- Holds two fixed rods on which a shaker's carriage slides from side to side, in a damp chamber at up to 60 °C.
- Datum: the shaker's upright shaft; the chamber floor.
- Rods: 10 mm in diameter, 264 mm long, with M5 threads in their ends. They lie across the chamber, 175 mm before and behind the shaft, 16 mm above the floor.
- Load: two blocks, 77 mm either side of the middle, push the rear rod fore and aft with 145 N each, in opposite directions.
- The floor takes M4 screws at 105 mm either side, 140 mm before and behind.
- Keep clear of:
  - the shaft's fixed flange, 88 mm across;
  - a rotor of 120 mm radius, from 8 mm above the floor;
  - the carriage, 28 mm up;
  - four posts, which begin 140.5 mm either side.
- Yearly need: 400.

Two rods must stay in line with each other, so one piece holds all four ends. It is a shallow channel of 3 mm aluminium 5052-H32, laser-cut, bent and powder-coated: light, and safe from rust in the damp.

The ends turn up 264 mm apart inside, so each rod fits between them and is screwed from outside through 5.5 mm holes. Overall length is 270 mm. That leaves 5.5 mm to the posts, enough for flat screw heads, and the ends stand 12 mm outside the rotor.

The blocks push the rod fore and aft, which lies in the plane of the upturned ends. There even thin sheet is stiff, so no gussets are needed. The ends are 24 mm high: 8 mm above the rod's axis, and 4 mm under the carriage.

The plate is 390 mm deep, 20 mm beyond each rod. A 94 mm hole clears the flange by 3 mm all round, and the 3 mm floor stays under the rotor.

The part in OpenSCAD (millimetres):

```openscad
// Guide base.

$fn = 96;

eps = 0.1;

CLEAR_4 = 4.5;  // clearance holes of M4 and M5 screws
CLEAR_5 = 5.5;

LINER_T = 1;
DECK_Z = 177;
FLOOR_Z = DECK_Z + LINER_T;
HOUSING_FLANGE = [88, 4];
ROD_L = 264;
CROSS_Y = 175;
CROSS_Z = 194;
GUIDE_T = 3;
GUIDE_SCREWS = [for (y = [-140, 140], x = [-105, 105]) [x, y]];

end = ROD_L / 2 + GUIDE_T;
top = CROSS_Z - FLOOR_Z + 8;

// A rectangle that stands on y = 0, with its two lower corners rounded.
module trough(w, h, r) {
    hull() {
        for (x = [-1, 1])
            translate([x * (w / 2 - r), r])
                circle(r);
        translate([-w / 2, r])
            square([w, h - r]);
    }
}

// The section of the bent sheet, with inner radius t.
module bent(w, h, t) {
    difference() {
        trough(w, h, 2 * t);
        translate([0, t])
            trough(w - 2 * t, h - t + eps, t);
    }
}

difference() {
    rotate([90, 0, 0])
        linear_extrude(height = 2 * (CROSS_Y + 20), center = true)
            bent(2 * end, top, GUIDE_T);

    translate([0, 0, -eps])
        cylinder(h = GUIDE_T + 2 * eps, r = HOUSING_FLANGE[0] / 2 + 3, $fn = 192);

    for (p = GUIDE_SCREWS)
        translate([p[0], p[1], -eps])
            cylinder(h = GUIDE_T + 2 * eps, d = CLEAR_4);

    // each runs through both walls
    for (y = [-CROSS_Y, CROSS_Y])
        translate([0, y, CROSS_Z - FLOOR_Z])
            rotate([0, 90, 0])
                cylinder(h = 2 * (end + eps), d = CLEAR_5, center = true);
}
```
